- Foot of a shelf-mounted robot arm. It carries 1,400 kg and leads cables inward. Datum: vertical axis and shelf face, z up, angles from the front.
- Shelf: ten M24 anchors on 790 mm, every 36° from 0°, tightened from above; 16 mm pins on 714 mm at 0° and 180°.
- Reducer: face at z 150, pilot 470 mm, 35 long; twenty M16 on 534 mm from 9°.
- Cable boxes at 198°, 234° and 270°: faces 440 mm out at z 90. Each has a gland at z 45, 62 mm across and 39 deep, amid four M6 (80 × 44), with an earth M6 52 mm aside, toward higher angles.
- Three M6 cable clips underneath, radius 306, z 58, at 201.9°, 239.1° and 274.4°.
- Guard: rests at z 90; M6 at radius 420.5, at 54°, 126°, 162°, 234°, 306° and 342°.
- Post: M10, radius 350, 306°, seat z 89.
- Loads: tipping 33 kN m, twist 31.5 kN m.
- Oil mist. 400 a year.

Many faces at different heights, joined by a hollow ring, suit a casting. I choose ductile iron in sand: 400 a year repays a pattern, and one core forms the hollow and the cable ways.

Tipping puts about 4 × 33 / (10 × 0.79) = 17 kN on the worst anchor, which is modest for M24. Each anchor stands in a 64 mm wide pocket, open outwards, so a socket reaches it from above.

The foot is 870 mm across with walls of about 19 mm. The reducer's seat is 36 mm thick, which gives each M16 more than two diameters of thread.

Only a narrow inner ring and ten feet touch the shelf. The outer skirt stays 4 mm clear, so little area needs milling and the anchors clamp solid metal. The sole is milled first; the reducer's face and pilot follow from it.

The box faces keep the pattern's 1.5° draft and are only drilled. The 4 mm gap under the skirt airs all ten pockets between the feet; a 14 mm hole gives one of them a second opening.

The model, in CadQuery:

```python
"""Base frame."""

import math
import cadquery as cq

STOCK = 3  # on machined faces of castings
DRAFT = 1.5
LEAD = 1  # chamfer at the mouth of a seat
BREAK = 0.5  # on a cut edge that a hand meets
CAST_BREAK = 1.5  # what machining leaves of the chamfer that is cast round a face
PITCH = {6: 1, 10: 1.5}
TAP_DRILL = {6: 5, 10: 8.5}


def polar(r, angle):
    return r * math.cos(math.radians(angle)), r * math.sin(math.radians(angle))


def corners(w, h):
    return [(w / 2, h / 2), (-w / 2, h / 2), (-w / 2, -h / 2), (w / 2, -h / 2)]


def revolved(profile):
    """Revolves points (diameter, z) about z."""
    return cq.Workplane("XZ").polyline([(d / 2, z) for d, z in profile]).close().revolve(360, (0, 0, 0), (0, 1, 0))


def slab(x0, x1, width, radius, *levels):
    """A drafted block with round corners, from levels (z, inset)."""
    sections = [
        cq.Sketch()
        .rect(x1 - x0 - 2 * inset, width - 2 * inset)
        .vertices()
        .fillet(max(radius - inset, 1))
        .moved(cq.Location(cq.Vector(0, 0, z)))
        for z, inset in levels
    ]
    return cq.Workplane("XY").placeSketch(*sections).loft(ruled=True).translate(((x0 + x1) / 2, 0, 0))


def turned(body, angle):
    return body.rotate((0, 0, 0), (0, 0, 1), angle)


def placed(tool, plane, spots):
    """Copies of a tool at points on a plane."""
    return cq.Workplane(plane).pushPoints(spots).eachpoint(lambda loc: tool.val().moved(loc), True)


def level(z):
    return cq.Plane((0, 0, z), (1, 0, 0), (0, 0, 1))


def tapped(size, depth, mouth=()):
    """A tapped hole down from z = 0, with its thread to depth and the point of a 140 degree drill."""
    drill, drilled = TAP_DRILL[size], depth + 2 * PITCH[size]
    mouth = mouth or [(size, 0)]
    return revolved([(0, -drilled - 0.18 * drill), (drill, -drilled), (drill, -depth), (size, -depth), *mouth, (0, mouth[-1][1])])


def p_clip_middle(d):
    """From a P-clip's screw to the middle of its loop."""
    return -0.6 * d - 9


A1_PILOT_D = 470  # the reducer's pilot
FOOT_D, FOOT_HEIGHT, FOOT_WALL = 870, 90, 19
SOLE_D, SKIRT_Z = 846, 4  # the machined underside, and the gap under the skirt
ANCHOR_ANGLES = range(0, 360, 36)
ANCHOR_R, ANCHOR_Z, ANCHOR_POCKET = 395, 38, 64
A1_SEAT_Z = 150
BOX_ANGLES, BOX_PAD_R = (198, 234, 270), 442  # junction boxes at the back, for the data, for A1 to A3 and for A4 to A6
ZERO_POST_AT = polar(350, 306)
GUARD_ANGLES = (54, 234)
GUARD_SCREW_R = 420.5
GUARD_SCREW_ANGLES = (-72, 0, 72)
BOX_Z = 90  # the middle of a box
BOX_CABLE_Y = -45
BOX_SCREWS, EARTH_SPOT = [(x, y + BOX_CABLE_Y) for x, y in corners(80, 44)], (52, BOX_CABLE_Y)
BUNDLE_CLIPS = (20, 30, 24)
BUNDLE_CLIP_R = 305
BUNDLE_CLIP_Z = 58
SEAT_UNDER_Z = 114  # the underside of the reducer's seat
VENT_ANGLE, VENT_Z, VENT_D = 43.5, 58, 14  # a second opening for one of the pockets between the feet

lean = math.tan(math.radians(DRAFT))

# The drafted pad of a junction box: x along the ring, y up
c, s = polar(1, DRAFT)
box_pad = cq.Plane((BOX_PAD_R - BOX_Z * s, 0, BOX_Z), (0, 1, 0), (c, 0, s))

# The base as its pattern forms it
top = A1_SEAT_Z + STOCK
base = revolved([
    (0, -STOCK), (SOLE_D - 4, -STOCK), (SOLE_D - 2, SKIRT_Z), (FOOT_D, SKIRT_Z),
    (FOOT_D - 164 * lean, FOOT_HEIGHT - 4), (FOOT_D - 10, FOOT_HEIGHT), (690, FOOT_HEIGHT),
    (606, top - 18), (598, top), (0, top),
])
pocket = slab(362, 470, ANCHOR_POCKET, 20, (ANCHOR_Z, (FOOT_HEIGHT + 5 - ANCHOR_Z) * lean), (FOOT_HEIGHT + 5, 0))
for a in ANCHOR_ANGLES:
    base = base.cut(turned(pocket, a))
pad = slab(418, BOX_PAD_R - SKIRT_Z * lean, 124, 5, (SKIRT_Z, 0), (FOOT_HEIGHT - 6, (FOOT_HEIGHT - 6 - SKIRT_Z) * lean))
for a in BOX_ANGLES:
    base = base.union(turned(pad, a))

# What the core leaves hollow: the bore, the room under the deck, and the pockets between the feet
bore, deck = A1_PILOT_D - 2 * STOCK, FOOT_HEIGHT - FOOT_WALL
ring_d, skirt, edge = 666 + 2 * FOOT_WALL, FOOT_D - 2 * FOOT_WALL, CAST_BREAK + STOCK
room = revolved([
    (0, -50), (FOOT_D, -50), (FOOT_D, SKIRT_Z),
    (skirt, SKIRT_Z), (skirt - 6, deck - 6), (skirt - 18, deck), (ring_d + 16, deck), (ring_d + 4, deck - 6),
    (ring_d, CAST_BREAK), (ring_d - 2 * edge, -STOCK), (666 + 2 * edge, -STOCK), (666, CAST_BREAK),
    (662, deck), (580, SEAT_UNDER_Z), (bore + 2 * edge, SEAT_UNDER_Z), (bore, SEAT_UNDER_Z + edge),
    (bore, 200), (0, 200),
])
foot_lean = (deck + 2 - CAST_BREAK) * lean
foot = slab(340, 420, 90, 8, (-STOCK, foot_lean + edge), (CAST_BREAK, foot_lean), (deck + 2, 0))
for a in ANCHOR_ANGLES:
    room = room.cut(turned(foot, a))

# room for the gland, and the cable's way
gland = placed(revolved([(0, 2), (66, 2), (66, -28), (42, -52), (42, -125), (0, -125)]), box_pad, [(0, BOX_CABLE_Y)])
for a in BOX_ANGLES:
    room = room.union(turned(gland, a))

# bosses for the clips of the cable bundles
boss = revolved([
    (0, BUNDLE_CLIP_Z), (22, BUNDLE_CLIP_Z),
    (22 + 120 * math.tan(math.radians(3)), BUNDLE_CLIP_Z + 60), (0, BUNDLE_CLIP_Z + 60),
])
for a, d in zip(BOX_ANGLES, BUNDLE_CLIPS):
    room = room.cut(turned(boss.translate((BUNDLE_CLIP_R, -p_clip_middle(d), 0)), a))

base = base.cut(room)

# The sole, and the reducer's seat and pilot
base = base.cut(cq.Workplane("XY").circle(SOLE_D / 2).extrude(-STOCK))
base = base.cut(cq.Workplane("XY", origin=(0, 0, A1_SEAT_Z)).circle(606 / 2).extrude(STOCK))
base = base.cut(revolved([
    (0, SEAT_UNDER_Z), (A1_PILOT_D, SEAT_UNDER_Z), (A1_PILOT_D, A1_SEAT_Z - LEAD),
    (A1_PILOT_D + 2 * LEAD, A1_SEAT_Z), (0, A1_SEAT_Z),
]))

# M16 threads for the reducer's case
case_thread = revolved([
    (0, SEAT_UNDER_Z), (16 + 2 * BREAK, SEAT_UNDER_Z), (16, SEAT_UNDER_Z + BREAK), (16, A1_SEAT_Z), (0, A1_SEAT_Z),
])
base = base.cut(placed(case_thread, level(0), [polar(267, 9 + 18 * k) for k in range(20)]))

# M24 anchors
anchor_hole = revolved([
    (0, 0), (26 + 2 * BREAK, 0), (26, BREAK), (26, ANCHOR_Z - 2), (46, ANCHOR_Z - 2), (46, ANCHOR_Z), (0, ANCHOR_Z),
])
base = base.cut(placed(anchor_hole, level(0), [polar(ANCHOR_R, a) for a in ANCHOR_ANGLES]))

# for the shelf's round and diamond pins
locating_hole = revolved([
    (0, 0), (16 + 2 * BREAK, 0), (16, BREAK), (16, 20), (15.5, 20), (15.5, 21), (0, 21 + 0.18 * 15.5),
])
base = base.cut(placed(locating_hole, level(0), [(357, 0), (-357, 0)]))

# Screws of the guards, and the zero post
guard_spots = [polar(GUARD_SCREW_R, half + a) for half in GUARD_ANGLES for a in GUARD_SCREW_ANGLES]
base = base.cut(placed(tapped(6, 12), level(FOOT_HEIGHT), guard_spots))
base = base.cut(placed(tapped(10, 14, [(10, -1), (23, -1), (23, 12)]), level(FOOT_HEIGHT), [ZERO_POST_AT]))

# Junction boxes and the clips of their cable bundles
box_holes = placed(tapped(6, 14), box_pad, [*BOX_SCREWS, EARTH_SPOT])
for a, d in zip(BOX_ANGLES, BUNDLE_CLIPS):
    clip = cq.Plane((BUNDLE_CLIP_R, -p_clip_middle(d), BUNDLE_CLIP_Z), (1, 0, 0), (0, 0, -1))
    base = base.cut(turned(box_holes, a)).cut(turned(placed(tapped(6, 13), clip, [(0, 0)]), a))

vent = cq.Plane((*polar(FOOT_D / 2, VENT_ANGLE), VENT_Z), (0, 0, 1), (*polar(1, VENT_ANGLE), 0))
base = base.cut(cq.Workplane(vent).circle(VENT_D / 2).extrude(-(FOOT_WALL + 4)))

result = base
```
